This hatch closes the underside of an outdoor rover and carries its control board. The board comes down with it for service. Datum: middle of the outer face, z up into the body.

- Opening 109 x 135 mm, 3 mm deep, with a 1.5 mm ledge all round.
- M3 threads in the body at (±48, ±61). Nothing may stand out below.
- Board 96 x 76 mm, underside at z = 7, with 3.2 mm holes at (±22, ±33); solder tails reach 1.5 mm below it.
- Two rigid drain tubes, 7 mm across, end flush with the outer face at (6, 51.5) and (-6, -51.5).
- A buzzer at (24, -18) must be heard; a stick-on waterproof patch, 10 mm across, is available.
- Stranded on a stone, the rover rests 33 N on the hatch.
- Splashes and mud from below; 100 needed a year.

A flat plate with short bosses prints without support, outer face down, so PETG off the printer suits it. The plate is 108.6 x 134.6 x 3 mm, which leaves 0.2 mm a side in the opening. Taking 33 N in the middle of a strip 60 mm wide over a 109 mm span gives 10 MPa, well within a print loaded along its layers.

Four bosses, 8 mm across, lift the board to 7 mm and leave 4 mm under it for solder tails. Their insert holes stop 1.5 mm short of the outer face, so they let no water in. A 1.5 mm fillet strengthens each root.

The drain tubes and four screws must all line up at once over more than 100 mm. The tube holes therefore have 0.3 mm of play a side and a lead-in, and the countersunk screw holes are 3.6 mm. A countersunk head centres itself, though: over a thread 0.3 mm out of line, which the hole lets by, it sits 0.3 mm further out. In a 6.8 mm countersink, which just takes the 6.72 mm head, it would stand 0.26 mm below the outer face. The countersinks are therefore 7.4 mm across, which keeps it 0.04 mm inside. The buzzer gets a 4 mm hole that the patch covers.

Left bare, the 0.3 mm gap round each drain tube would open straight into the board's space; the two gaps come to 14 mm², more than the buzzer's hole. Each tube hole therefore has a stick-on ring of closed-cell rubber foam on the inner face, 16 mm across and 2 mm thick, with a 5.5 mm hole that grips the tube. Round a tube 0.3 mm out of line it still overlaps by 0.45 mm on the slack side, which leaves room for placing the ring by hand.

A dry lap on the ledge would let water by too, so the ledge gets a 1 mm bead of silicone grease each time the hatch is closed. The bead's 0.8 mm² fills the 1.3 mm lap even where the plate stands 0.5 mm off the ledge. A dab of the same grease goes under each screw head, and on each tube's end to slip it through its ring.

The part in build123d (millimetres):

```python
"""Belly hatch. Carries the drive board on four bosses. Two drain tubes pass through it, and a membrane closes the buzzer's hole."""

from build123d import *

HULL_W = 112
HULL_L = 138
WALL = 3
PLAY = 0.2  # a side, between printed pieces
PATTERN_PLAY = 0.3  # a side, round the drain tubes, which are far apart and go in at once
LEAD_IN = 0.4
REBATE = 1.5  # width of the ledge round the opening, and the floor left under the insert holes
BAY_DRAINS, DRAIN_TUBE_D = [(6, 51.5), (-6, -51.5)], 7  # a stick-on foam ring on the inner face seals each tube
HATCH_SCREWS = [(x, y) for x in (-48, 48) for y in (-61, 61)]
POST_D = 8
SOUND_HOLE = 4
BOARD_Z = 7
BOARD_SCREWS = [(x, y) for x in (-22, 22) for y in (-33, 33)]
BUZZER = (24, -18)
M3_COARSE = 3.6
M3_SINK = 7.4  # keeps a 6.72 mm head inside the outer face over a thread 0.3 mm out of line
M3_POCKET = (2, 7.5)
UP = (Align.CENTER, Align.CENTER, Align.MIN)
DOWN = (Align.CENTER, Align.CENTER, Align.MAX)


def seats(points, z, way=1):
    """Places at height z whose own z points up (way 1) or down (way -1)."""
    return [Location((x, y, z), (0 if way > 0 else 180, 0, 0)) for x, y in points]


with BuildPart() as hatch:
    Box(HULL_W - 2 * (REBATE + PLAY), HULL_L - 2 * (REBATE + PLAY), WALL, align=UP)
    chamfer(hatch.edges().filter_by(Axis.Z), 1)
    with Locations(*BOARD_SCREWS):
        Cylinder(POST_D / 2, BOARD_Z, align=UP)
    fillet(hatch.edges().filter_by(GeomType.CIRCLE).filter_by_position(Axis.Z, WALL, WALL), 1.5)
    with Locations(*seats(BOARD_SCREWS, BOARD_Z)):
        Cylinder(M3_POCKET[0], BOARD_Z - REBATE, align=DOWN, mode=Mode.SUBTRACT)
    with Locations(*seats(HATCH_SCREWS, 0, -1)):
        CounterSinkHole(M3_COARSE / 2, M3_SINK / 2, WALL, 90)
    with Locations(*seats(BAY_DRAINS, WALL)):
        CounterSinkHole(DRAIN_TUBE_D / 2 + PATTERN_PLAY, DRAIN_TUBE_D / 2 + PATTERN_PLAY + LEAD_IN, WALL, 90)
    with Locations(BUZZER):
        Hole(SOUND_HOLE / 2)

result = hatch.part
```
